- Two cheeks of a robot's shoulder, left and right, each need a cover: 1,600 a year.
- Datum: the shoulder axis where it meets the cheek's flat face; x toward the motor.
- The cheek's edge at its foot: R57 about the datum, R51 about (114.5, 0), joined by hollow R36 arcs about (63, ±78) and straight tangents. The casting's draft brings the edge 0.4 mm further in at the face. The right cheek is the mirror image.
- M4 threads in the face, 10 deep: (0, ±50) and (119, ±44).
- Under the left cover a belt drive stands 16 mm above the face; under the right one runs a loop of cable.
- The cover may stand up to 30 mm above the face.
- IP40, indoors, seen by the customer. Taken off at each belt check, so the screws are tightened many times.

The cheek is symmetrical about the line from shoulder to motor, so one shape serves both sides. At 1,600 a year that pays for a single injection mould. ABS moulded in colour needs no paint.

The height is 22 mm with a 2.2 mm wall, which leaves 3.8 mm over the belt drive. The outline sits 0.8 mm inside the edge at the cheek's foot. The casting's draft takes in 0.4 mm of that, so a step of 0.4 mm is left at the face, which hides small casting errors. With an inset of 0.4 mm the cover would lie flush with the edge, and they would show as an overhang. The sides lean in by about 8° (a slope of 0.14), far more than the mould needs to release, and the top edge is rounded. At 10° the screw heads near the motor would stand 0.3 mm out of the sides; at 8° they lie 0.2 mm inside.

Repeated tightening would crush ABS, which creeps under a screw head. Each screw therefore stands in a boss that runs down to the casting, with a 6 mm bore for a steel sleeve 12 mm long; the sleeve takes the clamp load. The notches above the heads open outward, so that the heads lie below the surface and a key still reaches them.

The part in build123d (millimetres):

```python
"""Arm 1 side cover."""

import math
from functools import cache
from typing import NamedTuple
from build123d import *

SHOULDER_X, SHOULDER_Z = 100, 320
DRAFT = math.tan(math.radians(1.1))
COVER_WALL = 2.2
LIMITER_D = 6
CLEAR = {2.5: 2.9, 3: 3.4, 4: 4.5, 5: 5.5, 6: 6.6, 8: 9}
CAP_HEAD = {2.5: (4.5, 2), 3: (5.5, 2.5), 4: (7, 3), 5: (8.5, 4), 6: (10, 5), 8: (13, 6)}  # ISO 4762: head, key


def polar(radius, angle, centre=(0, 0)):
    return centre[0] + radius * math.cos(math.radians(angle)), centre[1] + radius * math.sin(math.radians(angle))


def wire(outline, inset=0):
    """The lines and arcs of an outline."""
    if len(outline) == 1:
        return Wire.make_circle(outline[0][2] - inset, Plane((*outline[0][:2], 0)))
    pairs = list(zip(outline, outline[1:] + outline[:1]))
    normals = [math.degrees(math.atan2(q[1] - p[1], q[0] - p[0]) - math.acos((p[2] - q[2]) / math.dist(p[:2], q[:2]))) for p, q in pairs]
    edges = []
    for (p, q), start, end in zip(pairs, normals[-1:] + normals[:-1], normals):
        r = p[2] - inset
        sweep = (end - start) % 360 if p[2] > 0 else -((start - end) % 360)
        if r:
            edges.append(Edge.make_three_point_arc(*(polar(r, start + sweep * f, p) for f in (0, 0.5, 1))))
        edges.append(Edge.make_line(polar(r, end, p), polar(q[2] - inset, end, q)))
    return Wire(edges)


class Side(NamedTuple):
    """A face of a piece. Spots on it are the piece's other two coordinates."""
    plane: Plane
    sign: int

    @property
    def way(self):
        return self.plane.z_dir * self.sign

    def lifted(self, height):
        return Side(self.plane.offset(height * self.sign), self.sign)

    def at(self, spot):
        return self.plane.from_local_coords((*spot[:2], 0))

    def frame(self, spot=(0, 0), heading=0):
        return Location(Plane(self.at(spot), self.at(polar(1, heading)) - self.plane.origin, self.way))


def side(way, level):
    plane = {"X": Plane.YZ.offset(level), "Y": Plane.XZ.offset(-level), "Z": Plane.XY.offset(level)}[way[1]]
    return Side(plane, 1 if way in ("+X", "-Y", "+Z") else -1)


def prism(axis, outline, *levels):
    """A solid along an axis through levels; (level, inset) draws the outline in, for draft or a bevel."""
    levels = [v if isinstance(v, tuple) else (v, 0) for v in levels]
    wires = [side("+" + axis, level).plane * wire(outline, inset) for level, inset in levels]
    if len(levels) == 2 and levels[0][1] == levels[1][1]:
        return Solid.extrude(Face(wires[0]), side("+" + axis, 0).way * (levels[1][0] - levels[0][0]))
    return Solid.make_loft(wires, ruled=True)


def drafted(axis, outline, start, end, parting=None, inset=0, slope=DRAFT):
    """A prism that narrows from its parting, which is its start unless given."""
    levels = (start, end) if parting is None else (start, parting, end)
    return prism(axis, outline, *((v, inset + slope * abs(v - levels[-2])) for v in levels))


def eased(solid, axis, radius, ends=(0, -1)):
    """A prism with the edges of its ends rounded."""
    along = {"X": Axis.X, "Y": Axis.Y, "Z": Axis.Z}[axis]
    faces = solid.faces().filter_by(along).sort_by(along)
    return solid.fillet(radius, [edge for end in ends for edge in faces[end].edges()])


def cover_form(outer, inner, screws, m, floor):
    """Outside and inside of a moulded cover on z = 0, with a notch for each screw (a, b, the way the notch opens).
    Under a raised notch a boss runs down to the casting, bored for a compression limiter."""
    r, raised = CAP_HEAD[m][0] / 2 + 0.6, floor > COVER_WALL
    with BuildPart() as skin:
        add(outer)
        for a, b, way in screws:
            add(drafted("Z", [(a, b, r), (*polar(20, way, (a, b)), r)], floor, 40, slope=-DRAFT), mode=Mode.SUBTRACT)
            add(drafted("Z", [(a, b, LIMITER_D / 2)], floor, 0, slope=-0.55 * DRAFT) if raised else drafted("Z", [(a, b, CLEAR[m] / 2)], 0, floor + 1, slope=-DRAFT), mode=Mode.SUBTRACT)
    with BuildPart() as room:
        add(inner)
        for a, b, way in screws:
            for radius, start in [(r, floor - COVER_WALL), (LIMITER_D / 2, -1)] if raised else [(r, -1)]:
                add(drafted("Z", [(a, b, radius + COVER_WALL), (*polar(20, way, (a, b)), radius + COVER_WALL)], start, 40, slope=-DRAFT), mode=Mode.SUBTRACT)
    return skin.part, room.part


CHEEK_Y = 77
COVER_Y = 99
J2_AT, LOBE_AT, J2_LOBE_R, LOWER_LOBE_R = (SHOULDER_X, SHOULDER_Z), (11, 248), 57, 51
LOBE_SPAN = math.dist(J2_AT, LOBE_AT)
LOBES = [(0, 0, J2_LOBE_R), (63, -78, -36), (LOBE_SPAN, 0, LOWER_LOBE_R), (63, 78, -36)]  # about J2, with x toward the motor
LOBE_SCREWS = [(0, 50, 90), (0, -50, -90), (119, 44, 85), (119, -44, -85)]
SIDE_COVER_H, SIDE_COVER_FLOOR, SIDE_COVER_SLOPE, SIDE_COVER_BLEND = COVER_Y - CHEEK_Y, 12, 0.14, 4  # more slope would bare the screw heads
SIDE_COVER_INSET = 0.8  # the casting's draft takes in 0.4, and the rest is a step that hides its errors


def side_cover_body(outline, wall):
    body = drafted("Z", outline, 0, SIDE_COVER_H - wall, inset=SIDE_COVER_INSET + wall, slope=SIDE_COVER_SLOPE)
    return eased(body, "Z", SIDE_COVER_BLEND - wall, [-1])


@cache
def arm1_cover_form():
    return cover_form(side_cover_body(LOBES, 0), side_cover_body(LOBES, COVER_WALL), LOBE_SCREWS, 4, SIDE_COVER_FLOOR)


form = arm1_cover_form()

skin, room = form
with BuildPart() as piece:
    add(skin)
    add(room, mode=Mode.SUBTRACT)

result = piece.part
```
